A laptop leans against two metal pegs on a stand, and each needs a soft cover, 6,000 a year in all. The peg's core is 11 mm in diameter. The cover fills the 19 mm between the tray and the peg's cap, which is 13 mm across, and goes on from the foot before the peg is fitted.

The laptop must touch the cover and never the cap. It presses with up to 34 N, and it should not slip sideways. The cover has to stay in place without glue and must not go sticky or crack with age in a sunny room.

Stretch holds it. The bore is 10.4 mm, so the rubber is pulled about 6% to go over the 11 mm core and grips it without glue.

The tube is 13 mm outside as cut. Stretched over the core it grows to about 13.5 mm, which leaves the rubber roughly 0.2 mm proud of the cap all round, so the laptop meets rubber first.

EPDM stands light and ageing well, and it grips a laptop's edge. The shape is a plain tube, so it is cut from extruded stock with no mould. The 19 mm length fills the space between tray and cap, so the sleeve cannot slide along the peg.

The model, in CadQuery:

```python
"""Sleeve."""

import cadquery as cq

PEG_D = 13
PEG_H = 20
PEG_CAP = 1
SLEEVE_BORE = 10.4  # before it is stretched over the core

sleeve = (
    cq.Workplane("XY")
    .circle(PEG_D / 2)
    .circle(SLEEVE_BORE / 2)
    .extrude(PEG_H - PEG_CAP)
)

result = sleeve
```
